This propeller drives the starboard side of a 1.9 kg model boat that carries up to 1.5 kg and should reach 0.8 m/s laden with two propellers.

- It is fixed permanently to a knurled brass insert, 5 mm in diameter and 10 mm long, which the shaft drives. Nuts clamp on both ends of the insert, so these must stay bare.
- Seen from astern, it turns clockwise to drive ahead. It also runs in reverse.
- It turns at 6,000 rpm on 0.012 N m; the peak is 0.027 N m.
- It runs in a round passage of 17.2 mm radius, centred on the shaft.
- Fresh water, with weed, grit and fishing line.
- 20,000 a year.

I choose a 30 mm diameter, which leaves 2.2 mm to the passage wall. Pitch is also 30 mm: at 100 turns a second that is 3 m/s before slip, ample for 0.8 m/s. Thrust has to be measured. The blades are right-handed, to suit the rotation.

At this volume it is moulded directly over the insert, in nylon with 30% glass for stiff, thin blades. The hub is 8 mm across, so 1.5 mm of plastic surrounds the brass. Peak torque puts only 0.027 / 0.0025 = 11 N round the insert's surface.

There are three blades. Seen along the shaft each covers about 80° of its 120°, so none hides another and the mould can open straight along the axis. They thin from about 1.4 mm near the hub to 1.0 mm at the tip. The rounded outline leaves no corner to catch weed.

The part in CadQuery (millimetres):

```python
"""Starboard propeller."""

import cadquery as cq

PROP_D, PROP_PITCH, BLADES, PROP_HUB_D, PROP_HUB_L, PROP_INSERT_D = 30, 30, 3, 8, 10, 5

BLADE_FROM, BLADE_TO = -4.2, 4.2


def twisted(points, hand):
    """A flat face screwed through the blades' height at the propeller's pitch."""
    high = BLADE_TO - BLADE_FROM
    return (
        cq.Workplane("XY", origin=(0, 0, BLADE_FROM))
        .transformed(rotate=(0, 0, hand * 360 * BLADE_FROM / PROP_PITCH))
        .polyline(points)
        .close()
        .twistExtrude(high, hand * 360 * high / PROP_PITCH)
    )


def right_propeller():
    tip, half = PROP_D / 2, PROP_HUB_L / 2
    section = [(2.5, -0.8), (tip + 1, -1.75), (tip + 1, 1.75), (2.5, 0.8)]
    outline = (
        cq.Workplane("XY", origin=(0, 0, -half))
        .center(tip - 6.2, 0)
        .ellipse(6.2, 5.2)
        .extrude(PROP_HUB_L)
    )
    blade = twisted(section, 1).intersect(outline)

    propeller = (
        cq.Workplane("XY")
        .cylinder(PROP_HUB_L, PROP_HUB_D / 2)
        .faces("<Z")
        .edges()
        .chamfer(0.8)
    )
    for i in range(BLADES):
        propeller = propeller.union(blade.rotate((0, 0, 0), (0, 0, 1), i * 360 / BLADES))

    bore = cq.Workplane("XY").cylinder(PROP_HUB_L, PROP_INSERT_D / 2)
    return propeller.cut(bore)


result = right_propeller()
```
